- Holds a glass code disc on an encoder's spindle, at up to 4,000 rpm.
- Datum: rear face of the bearing's inner ring, z = 0, rearward positive. The ring is 7.6 mm across; nothing else on the bearing may be touched.
- Spindle: 4.98 mm across, ends at z = 3.5, with an M2.5 thread in its end. A 6 mm pan-head screw clamps hub and inner rings together.
- Disc: 30 mm outside, 10 mm bore, 1 mm thick, front face at z = 3.9. It has 1,500 lines at 12.5 mm radius, is centred optically while turning, then glued.
- Fixed parts: a housing lip with a 10.5 mm bore, up to z = 1.5; a board up to z = 2.3, 9 mm from the axis; a detector up to z = 3.5, 10.5 mm from the axis.
- 20,000 a year.

The disc's centre can't come from this part. Even 0.15 mm off centre at 12.5 mm radius is 0.7 degrees, almost three lines. So the spigot is 9.7 mm in the disc's 10 mm bore, which leaves room to push the disc true before the glue sets.

What the hub must give is a square seat. The spindle bore, the nose and the seat are therefore turned in one chucking, from 6061 bar; it is light and quick to cut.

The nose is 7 mm across, so it passes through the housing's lip and bears on the inner ring alone. The 5 mm bore is 4 mm deep and the spindle fills 3.5 mm, so the screw's pull goes through the nose. Behind it a 16 mm flange, 1.4 mm thick, gives the glue a ring 3 mm wide and stays 2.5 mm inside the detector. The screw's head rests on the rear face, over a 2.9 mm hole.

CAD program (build123d, mm):

```python
"""Disc hub."""

from build123d import *

edge_break = 0.3
m2_5_clear = 2.9
encoder_bearing = (5, 13, 4)  # 695-2Z
inner_shoulder_d = 7  # touches the inner rings only
hub_h = 5.5
hub_bore_depth = 4
hub_flange_d = 16
hub_flange_t = 1.4
disc_seat = 3.9
disc_bore = 10
disc_play = 0.3  # room to centre the tracks on the running spindle, within 0.003, before the glue is cured; the spigot doesn't locate


def round_off(sketch, points):
    """Rounds those corners of the sketch being built that carry a radius as their third number."""
    for u, v, radius in (p for p in points if len(p) == 3):
        fillet(sketch.vertices().sort_by_distance((u, v, 0))[0], radius)


def half_section(points):
    """The face to revolve about z, from corners (r, z) or (r, z, radius)."""
    with BuildSketch(Plane.XZ, mode=Mode.PRIVATE) as section:
        with BuildLine():
            Polyline([p[:2] for p in points], close=True)
        make_face()
        round_off(section, points)
    return section.sketch


hub_outline = [
    (inner_shoulder_d / 2, 0), (inner_shoulder_d / 2, disc_seat - hub_flange_t), (hub_flange_d / 2, disc_seat - hub_flange_t),
    (hub_flange_d / 2, disc_seat), ((disc_bore - disc_play) / 2, disc_seat), ((disc_bore - disc_play) / 2, hub_h - edge_break),
    ((disc_bore - disc_play) / 2 - edge_break, hub_h),
]
hub_bore = [
    (m2_5_clear / 2, hub_h), (m2_5_clear / 2, hub_bore_depth), (encoder_bearing[0] / 2, hub_bore_depth),
    (encoder_bearing[0] / 2, edge_break), (encoder_bearing[0] / 2 + edge_break, 0),
]

with BuildPart() as hub:
    revolve(half_section(hub_outline + hub_bore), Axis.Z)

result = hub.part
```
